Behind a toy robot's smoked face window glow one red and one blue eye, and an infrared receiver looks out. This part keeps the light in its place and carries the small circuit board. Datum: centre of the window's back face; x sideways, y up, z forward.

- Window corners: (±22, -22), (±27, -17.5), (±27, 16), (±21, 22.6). Its edge is 0.6 larger; its hollow starts 1.6 inside the corners' outline and is at least 1 deep.
- Ribs of the head stand at z -1.4, beyond x ±24, and hold the part forward.
- Board: front face at z -8.2, 1.6 thick, two 2.3 × 8 screws at (±17, -7).
- LEDs: 5 mm, with 5.8 mm collars 1 high, at (±13.7, 5.5), tips at z 0.4.
- Receiver at (0, -7): body 5 × 7 up to z -0.6, lens 4 mm across to z 1.4. It must see 75° to each side.
- No stray light round the eyes.

Light must leave only where the eyes are, so the part is black ABS: a 1.2 mm plate that covers the window's back, with a tube round each LED. The plate fills the space in front of the head's ribs with 0.2 to spare.

The tubes are 11 mm wide in front and 6 long. They narrow by 3° a side toward the back, where they still clear the LED's collar and end 2.2 mm short of the board.

A lip 0.9 mm high enters the window's hollow with 0.1 of clearance. It centres the plate and closes the edge to light.

The receiver gets a hole 10 mm wide in front. Its lens stands 1.4 mm through, so the plate doesn't cut its side view.

Two bosses reach back to z -8.2 and take the board's screws, which makes plate and board one unit before the head is closed. All features lie along z, so a plain two-part injection mould is enough.

The part in build123d (millimetres):

```python
"""Light baffle."""

from functools import cache
from math import radians, tan
from build123d import *

THIN = 1.5  # wall of the window
RIB = 1.2
LEAST_DRAFT = 0.5
FIT = 0.1
REACH = 60  # a boss's length if none is given; both bosses here give theirs
PILOT_D = 1.9
BOSS_D = 4.8
FACE = [(22, 161), (27, 165.5), (27, 199), (21, 205.6)]  # the window's corners: x, and height above the ground
FACE_Z = 183  # height of the datum above the ground
BAFFLE_LIP = 0.9
EYE_X, EYE_Z = 13.7, 188.5
EYES = [(way * EYE_X, EYE_Z - FACE_Z) for way in (-1, 1)]
EYE_TUBE_D, EYE_TUBE_L, EYE_BOARD_GAP = 11, 6, 8.2
RECEIVER_AT = (0, -7)
RECEIVER_HOLE = 10
EYE_SCREWS = [(-17, -7), (17, -7)]


def plane_at(plane, x=0, y=0, z=0, flip=False):
    """A plane parallel to another, at a point of it; flip turns it over about its x."""
    return Plane(plane.from_local_coords((x, y, z)), x_dir=plane.x_dir, z_dir=-plane.z_dir if flip else plane.z_dir)


UNDER = plane_at(Plane.XY, flip=True)


def slope(angle):
    return tan(radians(angle))


def turned(profile, on=Plane.XY):
    """An outline of (radius, height) revolved about the plane's normal."""
    with BuildPart() as body:
        with BuildSketch(Plane.XZ):
            with BuildLine():
                Polyline(profile, close=True)
            make_face()
        revolve(axis=Axis.Z)
    return on * body.part


def post(on, d, length, draft=LEAST_DRAFT):
    """A round post, d across on the plane; it narrows along the normal, or widens if the draft is negative."""
    return turned([(0, 0), (d / 2, 0), (d / 2 - length * slope(draft), length), (0, length)], on)


def outline(points, grow=0):
    with BuildSketch() as sketch:
        with BuildLine():
            Polyline(points, close=True)
        make_face()
        if grow:
            offset(amount=grow, kind=Kind.INTERSECTION)
    return sketch.sketch


def boss(on, length=REACH):
    return post(on, BOSS_D, length, -LEAST_DRAFT)


def seat_hole(on, depth, d, draft=0):
    """A cored hole with a lead-in."""
    return turned([(0, 0), (d / 2 + 0.3, 0), (d / 2, 0.4), (d / 2 - depth * slope(draft), depth), (0, depth)], on)


def pilot(on, depth):
    """The hole that a tapping screw cuts its thread in."""
    return seat_hole(on, depth, PILOT_D, LEAST_DRAFT)


def face_outline(grow=0):
    return outline([(way * x, z - FACE_Z) for way in (1, -1) for x, z in FACE[::way]], grow)


@cache
def make_light_baffle():
    with BuildPart() as baffle:
        extrude(face_outline(0.3), amount=RIB, dir=(0, 0, -1))
        extrude(face_outline(-2 * FIT - THIN) - face_outline(-2 * FIT - THIN - RIB), amount=BAFFLE_LIP, dir=(0, 0, 1))  # enters the window
        for x, y in EYES:
            add(post(plane_at(UNDER, x, -y), EYE_TUBE_D + 2 * RIB, EYE_TUBE_L, 3))
            add(post(plane_at(UNDER, x, -y), EYE_TUBE_D, EYE_TUBE_L, 3), mode=Mode.SUBTRACT)
        add(post(plane_at(Plane.XY, *RECEIVER_AT, flip=True), RECEIVER_HOLE, RIB, 10), mode=Mode.SUBTRACT)
        for at in EYE_SCREWS:
            on = plane_at(Plane.XY, *at, -EYE_BOARD_GAP)
            add(boss(on, EYE_BOARD_GAP - RIB))
            add(pilot(on, EYE_BOARD_GAP - RIB), mode=Mode.SUBTRACT)
    return baffle.part


result = make_light_baffle()
```
